A glass-fibre bandage holds the magnets on a motor's rotor. Its edge at each end could fray or lift, and this part guards it. Axial distances are from the outer face of the rotor's end plate, toward the core.

- Bandage: 84.2 mm outside diameter over the plate's rim; its edge lies 1.5 mm in.
- End plate: the rim is 41.6 mm in radius with a 0.4 mm chamfer, so its face runs from 39 to 41.2 mm radius. Inside it, the plate must stay open for balancing holes.
- The rotor passes through an 86 mm bore during assembly.
- Magnets are close by, so the part should not draw their flux.
- Speed 2000 rpm; the part must stay tight without screws.
- 20,000 a year.

Only 0.9 mm of radius is free between bandage and bore, so the ring has to be thin. I draw it from 0.5 mm stainless 304, which takes little of the magnets' flux: a round blank becomes a shallow cup, and its floor is punched out.

The outside comes to 85.1 mm and passes the 86 mm bore. The wall reaches 4.5 mm in from the plate's face and so covers 3 mm of the bandage. The bandage's edge stops 1.5 mm short of the face, clear of the 1 mm bend inside the ring.

The lip has a 78 mm bore. It rests on the rim's face, whose chamfer makes room for the bend, and leaves the plate open inside for balancing.

The ring is 0.08 mm smaller than the bandage and is shrunk on. Warming it by 150 K opens it by about 0.2 mm, enough to slip over.

The part in CadQuery (millimetres):

```python
"""Bandage ring. Drawn from sheet and shrunk over the bandage's edge; z = 0 is the inside of its lip."""

import cadquery as cq

BANDAGE_T = 0.5
PLATE_RIM_R = 41.6
GUARD_T, GUARD_L, GUARD_BORE, GUARD_BEND, GUARD_GRIP = 0.5, 4.5, 78, 1, 0.08
GUARD_R = PLATE_RIM_R + BANDAGE_T - GUARD_GRIP / 2

ring = (
    cq.Workplane("XZ")
    .moveTo(GUARD_BORE / 2, 0)
    .lineTo(GUARD_R - GUARD_BEND, 0)
    .tangentArcPoint((GUARD_BEND, -GUARD_BEND))
    .lineTo(GUARD_R, -GUARD_L)
    .lineTo(GUARD_R + GUARD_T, -GUARD_L)
    .lineTo(GUARD_R + GUARD_T, -GUARD_BEND)
    .tangentArcPoint((-(GUARD_BEND + GUARD_T), GUARD_BEND + GUARD_T))
    .lineTo(GUARD_BORE / 2, GUARD_T)
    .close()
    .revolve(360, (0, 0), (0, 1))
)

result = ring
```
